Everything else in this RJ45 panel jack is carried by the housing, which also guides the plug. With y rearward from its face and z up from the cable axis, it sits in a 14.7 x 19.3 mm opening (lower edge z -8) in a 1.5 mm panel whose front is at y 8.8, and takes an 11.68 x 6.6 mm plug. It receives a contact holder 10.1 wide from y 1.6, an 11.6 x 12.8 x 1.6 board from y 17.3, a rear block with barbs ending at y 15 and x ±6.35, a panel latch with a foot 10.6 wide from y 16 at z 7.6 to 8.7, and two jaws that swing 45° on 2.6 mm pins at y 17.1, z ±8.2, ending at x ±5.95. The plug's latch pulls with 75 N and each pin with 34 N, at -40 to 70 °C. Plastics must be V-0; 1,000,000 are needed a year.

Most of these neighbours enter along y, so I mould the housing in that direction, in PC-ABS V0. The cavity forms face and socket, the core forms the rear rooms, and three slides form the sides and underside. A million a year pays for such a tool.

The nose is 14.5 wide, 0.1 clear on each side. A fixed hook underneath and stops at y 10.4 leave a gap of 1.6 for the panel. The socket is 12 x 6.9 at its mouth; the 0.5° draft leaves about 11.85 x 6.75 at its inner end, still clear of the plug.

The plug's latch catches behind two shoulders 2.1 thick. I estimate 44 MPa there at 75 N, which is acceptable only for moments. Coring beside the latch channel thins the heavy corners.

Each pivot hole has a shallow way in, so a pin need ride outward by only 0.35. Windows in the sides end at y 15, flush with the barbs.

CAD program (FreeCAD, mm):

```python
"""Housing."""

import FreeCAD as App
import Part
from FreeCAD import Vector
from math import cos, radians, sin, tan

DRAFT = 0.5
PLAY = 0.1
NOSE_W, NOSE_H, NOSE_R, FACE_R = 14.5, 16, 0.3, 0.2
LABEL_W, LABEL_H, LABEL_Z, LABEL_DEPTH = 12.8, 4.2, 5.2, 0.05
PANEL_FRONT, PANEL_BACK = 8.8, 10.4
HOOK_W, HOOK_H, HOOK_Y, HOOK_LAND = 9, 1.5, 5.2, 0.6  # fixed hook
LEDGE_H = 0.5  # panel stop under the nose
CORING_X, CORING_W, CORING_DEPTH, CORING_Y = 5.15, 1.9, 2.6, ((1.5, 8.4), (PANEL_BACK + 0.4, 13.5))
SOCKET_W, SOCKET_H, SOCKET_ROOF, SOCKET_DEPTH, LEAD_IN = 12, 6.9, 2.6, 8.8, 0.15
SOCKET_FLOOR = SOCKET_ROOF - SOCKET_H
STEP_W, STEP_Z, THROAT_W, SHOULDER_Y = 6.3, -6.1, 4.1, 2.1
THROAT_Z, CHANNEL_Z = -7.3, -6.95  # the floor under the plug's latch is thick enough to fill
PLUG_STOP_Z = -3
FLANGE_FOOT, FLANGE_TOP, FLANGE_Z, FLANGE_W = 13.7, 15.3, 10.1, 14.05
FLANGE_R, STEP_Y, HOUSING_L = 2.5, 14.5, 19.4
SADDLE_W, SADDLE_Z, EAR_STEP_X, EAR_STEP = 11.4, 9.7, 6.55, 0.15
ROOM_W, ROOM_H = 11.9, 13.1
POCKET_W, POCKET_Z, FRONT_WALL, TAIL_ROOM = 10.7, 5.95, 1.3, 2.6
BRACKET = [(12.1, 0), (12.1, 3.5), (PANEL_BACK, 3.5), (PANEL_BACK, 5.1), (11.8, 6), (STEP_Y, 6), (STEP_Y, 3.3), (16.1, 2.6), (16.1, 0)]
BRACKET_R, WINDOW_Y, WINDOW_L, WINDOW_H = 0.3, 13.6, 1.4, 5
JAW_W = 16.5
JAW_Z = 10.4
PIVOT_Y, PIVOT_Z, SWING = 17.1, 8.2, 45
PIN_D = 2.6
PIN_TIP = 5.95
PIN_SNAP = 0.35
PIN_PLAY = 0.08
TONGUE_W, TONGUE_Y = 9.4, 17.7  # the lower jaw's stop
LATCH_ROOT = 17.6
FOOT_W, FOOT_T, FOOT_Z, FOOT_Y = 10.6, 1, 7.65, 16
NECK_W = 9
NECK_ROOM = 0.5
SPRING_T = 0.46
SPRING_R = 1.65
SPRING_SLOPE = 22
KNEE_Y = 7
KNEE_Z = 1.15
TIP_Y = 1.7
TAIL_OUT = 0.5
SILL_Y = 2.1
HIGH = (2.6, 15.2, 10, 40)
BOARD_Y = 17.3
BOARD_T = 1.6
SOLDER_ROOM, SOLDER_H = 1.7, 0.6  # kept free round each IDC's joint
IDC_PITCH, IDC_Z, IDC_JOG = 2.7, 4.8, 0.55  # each row zigzags, so that the wide bases pass each other
IDC_PLACES = [((k - 1.5) * IDC_PITCH, z - IDC_JOG * (-1) ** k) for z in (IDC_Z, -IDC_Z) for k in range(4)]


def lean(length, angle=DRAFT):
    """What the draft takes off a face over this length."""
    return length * tan(radians(angle))


def across(outline, start, end):
    """Prism over an outline in y and z, from one x to another."""
    corners = [Vector(start, y, z) for y, z in outline]
    return Part.Face(Part.makePolygon(corners + corners[:1])).extrude(Vector(end - start, 0, 0))


def block(x, y, z, width, length, height):
    """Box centred on a point."""
    return Part.makeBox(width, length, height, Vector(x - width / 2, y - length / 2, z - height / 2))


def tapered(start, end, width, bottom, top, angle=DRAFT):
    """Block along y whose four sides draw in from its start to its end."""
    inset = lean(abs(end - start), angle)
    front, rear = (0, inset) if start < end else (inset, 0)
    return Part.makeWedge(
        -width / 2 + front, min(start, end), bottom + front, bottom + rear, -width / 2 + rear,
        width / 2 - front, max(start, end), top - front, top - rear, width / 2 - rear,
    )


def swung(y, z):
    """Where a point of the upper jaw lies when the jaw is open."""
    dy, dz, angle = y - PIVOT_Y, z - PIVOT_Z, radians(SWING)
    return PIVOT_Y + dy * cos(angle) - dz * sin(angle), PIVOT_Z + dy * sin(angle) + dz * cos(angle)


def spring_corners(tail_z, bend_y, crest_y, rise):
    """The corners of a spring's centre line in y and z, from its tail to its tip."""
    ramp = Vector(cos(radians(SPRING_SLOPE)), -sin(radians(SPRING_SLOPE)), 0)
    centre = Vector(KNEE_Y, KNEE_Z + SPRING_T / 2 + SPRING_R, 0)
    knee = centre + (Vector(ramp.y, -ramp.x, 0) + ramp * lean(1, (SPRING_SLOPE + rise) / 2)) * SPRING_R
    return [(BOARD_Y + BOARD_T + TAIL_OUT, tail_z), (bend_y, tail_z), (crest_y, knee.y + lean(crest_y - knee.x, rise)), (knee.x, knee.y),
            (TIP_Y, knee.y + lean(knee.x - TIP_Y, SPRING_SLOPE))]


tip_y, tip_z = spring_corners(*HIGH)[-1]
TIP_EDGE = (tip_y - SPRING_T / 2 * sin(radians(SPRING_SLOPE)), tip_z - SPRING_T / 2 * cos(radians(SPRING_SLOPE)))
SILL_Z = SOCKET_ROOF + (TIP_EDGE[1] - SOCKET_ROOF) * (SILL_Y - FRONT_WALL) / (SILL_Y - TIP_EDGE[0])

low = -NOSE_H / 2

# Nose, and the flange whose ears carry the jaws
housing = across([(0, low), (STEP_Y, low), (STEP_Y, -low + lean(STEP_Y)), (0, -low)], -NOSE_W / 2, NOSE_W / 2)
housing = housing.makeFillet(NOSE_R, [e for e in housing.Edges if e.BoundBox.YLength > 1])
face = min(housing.Faces, key=lambda f: f.CenterOfMass.y)
housing = housing.makeFillet(FACE_R, face.Edges)
flange = across(
    [(PANEL_BACK, 0), (HOUSING_L, 0), (HOUSING_L, FLANGE_Z), (FLANGE_TOP, FLANGE_Z - lean(HOUSING_L - FLANGE_TOP)),
     (FLANGE_FOOT, -low - PLAY), (PANEL_BACK, -low - PLAY)],
    -FLANGE_W / 2, FLANGE_W / 2,
)
foot = Vector(0, FLANGE_FOOT, -low - PLAY)
flange = flange.makeFillet(FLANGE_R, [min(flange.Edges, key=lambda e: e.CenterOfMass.distanceToPoint(foot))])
flange = flange.fuse(flange.mirror(Vector(0, 0, 0), Vector(0, 0, 1))).removeSplitter()
housing = housing.fuse(flange)

# Pivot holes, each with a shallow way in for its pin, and the step along each ear
hole_depth = FLANGE_W / 2 - (PIN_TIP - PIN_PLAY)
for x in FLANGE_W / 2, -FLANGE_W / 2:
    for side in 1, -1:
        hole = Part.makeCylinder(
            PIN_D / 2 + PIN_PLAY, 2 * hole_depth, Vector(x - hole_depth, PIVOT_Y, side * PIVOT_Z), Vector(1, 0, 0)
        )
        way_in = block(x, PIVOT_Y, side * FLANGE_Z, FLANGE_W - 2 * (PIN_TIP + PIN_SNAP), PIN_D + PLAY, 2 * (FLANGE_Z - PIVOT_Z))
        step = block(x, PIVOT_Y, side * FLANGE_Z, FLANGE_W - 2 * EAR_STEP_X, HOUSING_L, 2 * EAR_STEP)
        for tool in hole, way_in, step:
            housing = housing.cut(tool)

# Saddle under the panel latch
housing = housing.cut(tapered(FLANGE_FOOT, HOUSING_L, SADDLE_W, SADDLE_Z, SADDLE_Z + FLANGE_Z))

# Side brackets: their lugs are the panel's stops
upper = BRACKET[1:-1]
bracket = across(upper + [(y, -z) for y, z in reversed(upper)], FLANGE_W / 2, JAW_W / 2)
bracket = bracket.makeFillet(BRACKET_R, [e for e in bracket.Edges if e.BoundBox.XLength > 1])
outside = max(bracket.Faces, key=lambda f: f.CenterOfMass.x)
bracket = bracket.makeFillet(BRACKET_R / 2, outside.Edges)
housing = housing.fuse(bracket).fuse(bracket.mirror(Vector(0, 0, 0), Vector(1, 0, 0)))

# Hook, ledge and coring underneath
hook = across(
    [(HOOK_Y, low), (PANEL_FRONT - HOOK_LAND, low - HOOK_H), (PANEL_FRONT, low - HOOK_H), (PANEL_FRONT, low)],
    -HOOK_W / 2, HOOK_W / 2,
)
ledge = across(
    [(PANEL_BACK, low), (PANEL_BACK, low - LEDGE_H), (STEP_Y, low - LEDGE_H), (STEP_Y, low)],
    -HOOK_W / 2, HOOK_W / 2,
)
housing = housing.fuse(hook).fuse(ledge)
for front, rear in CORING_Y:
    for x in CORING_X, -CORING_X:
        housing = housing.cut(block(x, (front + rear) / 2, low, CORING_W, rear - front, 2 * CORING_DEPTH))

# Field for the category's marking
housing = housing.cut(block(0, 0, LABEL_Z, LABEL_W, 2 * LABEL_DEPTH, LABEL_H))

# Socket with its stepped latch notch
housing = housing.cut(tapered(0, SOCKET_DEPTH, SOCKET_W, SOCKET_FLOOR, SOCKET_ROOF))
for width, floor in (SOCKET_W, SOCKET_FLOOR), (STEP_W, STEP_Z), (THROAT_W, THROAT_Z):
    housing = housing.cut(tapered(0, 2 * LEAD_IN, width + 2 * LEAD_IN, floor - LEAD_IN, SOCKET_ROOF + LEAD_IN, 45))
for width, front_z, rear_z in (STEP_W, STEP_Z, STEP_Z), (THROAT_W, THROAT_Z, CHANNEL_Z):
    housing = housing.cut(across([(0, front_z), (SHOULDER_Y, rear_z), (SHOULDER_Y, 0), (0, 0)], -width / 2, width / 2))

# Rooms from the rear: board, snap arms, plug's latch, contact holder, IDC tails
grown = lean(HOUSING_L - SHOULDER_Y)
for rear, front, width, bottom, top in (
    (HOUSING_L, BOARD_Y, ROOM_W, -ROOM_H / 2, ROOM_H / 2),
    (HOUSING_L, SOCKET_DEPTH, ROOM_W, PLUG_STOP_Z, SOCKET_ROOF + lean(HOUSING_L - SOCKET_DEPTH)),
    (HOUSING_L, SHOULDER_Y, STEP_W + 2 * grown, CHANNEL_Z - grown, 0),
    (BOARD_Y, FRONT_WALL, POCKET_W, 0, POCKET_Z),
    (BOARD_Y, BOARD_Y - TAIL_ROOM, POCKET_W, -POCKET_Z, POCKET_Z),
):
    housing = housing.cut(tapered(rear, front, width, bottom, top))

# The board's ledges keep clear of the IDCs' solder
for x, z in IDC_PLACES:
    housing = housing.cut(Part.makeCylinder(SOLDER_ROOM / 2, SOLDER_H, Vector(x, BOARD_Y, z), Vector(0, -1, 0)))

# Sill whose ramp lifts the tips of the contact holder's springs as the holder slides in
housing = housing.fuse(
    across(
        [(y, SOCKET_ROOF - lean(y)) for y in (FRONT_WALL, SILL_Y)] + [(FRONT_WALL, SILL_Z)],
        -POCKET_W / 2, POCKET_W / 2,
    )
)

# Recess whose sloping wall stops the lower jaw's tongue
stop_y, stop_z = swung(TONGUE_Y, JAW_Z)
recess_top = low - LEDGE_H
recess_x = TONGUE_W / 2 + 2 * PLAY
housing = housing.cut(
    across(
        [(stop_y + lean(recess_top + stop_z, SWING), recess_top), (stop_y + lean(stop_z - JAW_Z, SWING), -JAW_Z),
         (HOUSING_L, -JAW_Z), (HOUSING_L, recess_top)],
        -recess_x, recess_x,
    )
)

# T-slot for the latch's foot
for front, width, height in (FOOT_Y, FOOT_W, FOOT_T), (LATCH_ROOT - NECK_ROOM, NECK_W, JAW_Z - FOOT_Z):
    housing = housing.cut(
        Part.makeBox(
            width + PLAY, HOUSING_L - front + PLAY / 2, height + PLAY,
            Vector(-(width + PLAY) / 2, front - PLAY / 2, FOOT_Z - PLAY / 2),
        )
    )

# Windows for the block's barbs
housing = housing.cut(block(0, WINDOW_Y + WINDOW_L / 2, 0, JAW_W, WINDOW_L, WINDOW_H))

result = housing.removeSplitter()
Part.show(result)
```
